In a crash, a quadcopter's 115 g battery shoots forward into the flight controller. Design what stops it.

The battery lies lengthwise between two decks that are 25 mm apart and 3 mm thick. Its end face is 34 mm wide and 22.5 mm high and touches the upper deck. The controller's board begins 6 mm ahead of that face. A foam bumper, 28 mm wide and 20 mm high, goes between battery and stop and takes 2 mm of that space when squeezed. Both decks can be slotted 8 mm to each side of the centre line.

Reckon with 20 g, which is 23 N, and with 60 °C in a parked car. The stop goes in before the upper deck is screwed down. We build 50 craft a year.

Only 4 mm is left between squeezed foam and board, so the stop is a flat bulkhead 3 mm thick, which leaves 1 mm in front of the controller. It is as wide as the bumper, 28 mm, and as tall as the gap between the decks.

Taken as a beam from deck to deck with all 23 N at mid-height, it sees 23 x 25 / 4 = 144 N mm. Divided by 28 x 3² / 6 = 42 mm³, that is 3.4 MPa, well within printed ABS. It is printed flat and solid, so bending runs along the layers and doesn't peel them.

Two tabs at the top and two at the bottom, each 6 mm wide, carry the load into both decks. They are 2.5 mm long and so stay inside the 3 mm decks. Chamfered tips help them find their slots when the upper deck comes down.

The model, in build123d:

```python
"""Battery stop. A bulkhead that backs the middle 28 mm of the pack's end in a crash and keeps it off the controller."""

from build123d import *

LEAD_IN = 0.4
POST_H = 25
STOP_T, STOP_HALF, STOP_TAB_Y = 3, 14, 8            # the bulkhead ahead of the pack
DECK_TAB = 6
DECK_TAB_H = 2.5


def upright_plate(half, tab_y):
    """The outline of a plate that stands between the decks on four tabs."""
    with BuildSketch() as sketch:
        with Locations((0, POST_H / 2)):
            Rectangle(2 * half, POST_H)
            with Locations((tab_y, 0), (-tab_y, 0)):
                Rectangle(DECK_TAB, POST_H + 2 * DECK_TAB_H)
        tips = sketch.vertices().group_by(Axis.Y)
        chamfer(tips[0] + tips[-1], LEAD_IN)
    return sketch.sketch


with BuildPart() as part:
    with BuildSketch(Plane.YZ):
        add(upright_plate(STOP_HALF, STOP_TAB_Y))
    extrude(amount=STOP_T)

result = part.part
```
